- Holds a drone's arm tube and hinges it to the hub; 960 a year.
- Datum: tube axis above the hinge pin; x outward along the tube, z up.
- Tube: carbon, 25 outside, 23 inside, end at x = 2, with a notch 3.1 wide and 12 long at +y for setting its angle.
- Hinge: pin at z = −26 in two flanged bushes, 8 outside, flanges 1 thick. Fork ears 24.5 apart.
- Open stop: fork face in the plane x = −6, from z = −11 to 17.
- Folded stop, 93° down from the open arm, which rises 3° outward from level, so that the folded tube hangs plumb: a ramp on the fork, 23 wide, through points 6.8 inboard, 3.2 below and 9.3 inboard, 7.5 below the pin, measured level and plumb.
- Latch lever: 7 thick, on a 3 mm dowel at x = 0.5, z = 20.5. Its spring, 5 across, stands at x = 15.5 on z = 14.2.
- Three 3 mm motor leads run through in an 18 mm grommet.
- Loads: 33 N upward at x = 450; folded, 2,250 N on the ramp.

Hinge, two stops, latch and tube must line up, so one milled piece holds them all. 7075 suits the small sections around the pin, where 2 mm remains behind the bush hole.

- The tube is bonded 43 mm deep in a 25.25 mm bore. Thrust gives 14.1 N m at the middle of the bond, a peak side pressure of about 6 × 14,100 / (25 × 43²) = 1.8 MPa.
- A 3 mm dowel through the 32 mm sleeve enters the tube's notch. Dowels are bonded, since a press fit could crack 7075 in time.
- The flat back bears on the fork, so thrust does not load the latch.
- The knuckle is 22 mm wide, which leaves room for both bush flanges between the ears.
- Its toe reaches 8.8 mm below the pin and slopes to lie flat on the ramp.
- A 16 mm lug with a 7.4 mm slot carries the lever. The spring's pocket leaves about 1.6 mm over the tube bore.

CAD program (CadQuery, mm):

```python
"""Arm socket. x runs along the tube; the origin lies on its axis, above the hinge pin."""

from math import radians, sqrt, tan
import cadquery as cq

LEAD_IN = 0.5
AXIS_UP, SOCKET_BACK, SOCKET_FRONT, HEEL = 26, -6, 7, 6.8
TOE = 8.8
TOE_SLOPE = 30
TOE_LAND = 0.3
HEEL_GAP = 0.3
FLANGE_W, SHOULDER_Z, KNUCKLE_W, KNUCKLE_R, SOCKET_FILLET = 34, -17, 22, 6, 2.6
SLEEVE_D, SLEEVE_END, TUBE_SEAT, GLUE_GAP, SOCKET_WAY = 32, 45, 2, 0.25, 18  # seat, glue gap and cable way
BUSH_D = 8
LATCH_AT = (0.5, 20.5)
LATCH_SLOT = 7.4
LATCH_FLOOR = 16.5
LUG_W = 16
LUG_TOP = 25.5
LUG_R = 5
DOWEL_D = 3
DOWEL_GLUE = 0.03
SPRING_X = 15
SPRING_POCKET = 5.3
SPRING_LOW = 14.2
TUBE_D = 25
KEY_L = 6
KEY_AT = 9


def toe_face(drop):
    """How far along the arm the toe's sloping face lies, at this drop below the pin."""
    return SOCKET_FRONT - TOE_LAND - (TOE - drop) / tan(radians(TOE_SLOPE))


def socket_side():
    """The flange, seen along the hinge pin."""
    heel, low = HEEL - HEEL_GAP, -AXIS_UP - TOE
    return (
        cq.Workplane("XZ")
        .polyline([
            (SOCKET_BACK, -AXIS_UP - heel),
            (toe_face(heel), -AXIS_UP - heel),
            (toe_face(TOE), low),
            (SOCKET_FRONT, low),
            (SOCKET_FRONT, LUG_TOP),
            (SOCKET_BACK, LUG_TOP),
        ])
        .close()
        .extrude(FLANGE_W, both=True)
        .edges("|Y").edges("<X").edges("<Z").fillet(KNUCKLE_R)
        .edges("|Y").edges(">Z").fillet(LUG_R)
    )


def socket_front():
    """The flange, seen along the tube."""
    r, low = FLANGE_W / 2, -AXIS_UP - TOE
    knuckle, lug = KNUCKLE_W / 2, LUG_W / 2
    lug_root = sqrt(r**2 - lug**2)
    arc_y, arc_z = r * sqrt(3) / 2, r / 2
    roots = cq.selectors.BoxSelector((-1, -knuckle - 1, SHOULDER_Z - 1), (1, knuckle + 1, r))
    return (
        cq.Workplane("YZ")
        .moveTo(knuckle, low)
        .lineTo(knuckle, SHOULDER_Z)
        .lineTo(r, SHOULDER_Z)
        .lineTo(r, 0)
        .threePointArc((arc_y, arc_z), (lug, lug_root))
        .lineTo(lug, LUG_TOP)
        .lineTo(-lug, LUG_TOP)
        .lineTo(-lug, lug_root)
        .threePointArc((-arc_y, arc_z), (-r, 0))
        .lineTo(-r, SHOULDER_Z)
        .lineTo(-knuckle, SHOULDER_Z)
        .lineTo(-knuckle, low)
        .close()
        .extrude(FLANGE_W, both=True)
        .edges("|X").edges(roots).fillet(SOCKET_FILLET)
    )


sleeve = (
    cq.Workplane("YZ", origin=(SOCKET_FRONT, 0, 0))
    .circle(SLEEVE_D / 2)
    .extrude(SLEEVE_END - SOCKET_FRONT)
    .faces(">X").edges().chamfer(1)
)

socket = (
    socket_side()
    .intersect(socket_front())
    .union(sleeve)
    .faces(">X").workplane(origin=(0, 0, 0))
    .cboreHole(SOCKET_WAY, TUBE_D + GLUE_GAP, SLEEVE_END - TUBE_SEAT)
    .faces(">X").edges(cq.selectors.RadiusNthSelector(0)).chamfer(LEAD_IN)
)

latch_slot = cq.Workplane("XY", origin=(0, 0, LATCH_FLOOR)).box(
    FLANGE_W, LATCH_SLOT, LUG_TOP, centered=(True, True, False)
)
socket = socket.cut(latch_slot)

for (x, z), d in (((0, -AXIS_UP), BUSH_D), (LATCH_AT, DOWEL_D + DOWEL_GLUE)):
    socket = socket.cut(cq.Workplane("XZ").center(x, z).circle(d / 2).extrude(FLANGE_W, both=True))

spring_pocket = (
    cq.Workplane("XY", origin=(LATCH_AT[0] + SPRING_X, 0, SPRING_LOW))
    .circle(SPRING_POCKET / 2)
    .extrude(LUG_TOP)
)
key_hole = (
    cq.Workplane("XZ", origin=(TUBE_SEAT + KEY_AT, SLEEVE_D / 2, 0))
    .circle((DOWEL_D + DOWEL_GLUE) / 2)
    .extrude(KEY_L)
)

result = socket.cut(spring_pocket).cut(key_hole)
```
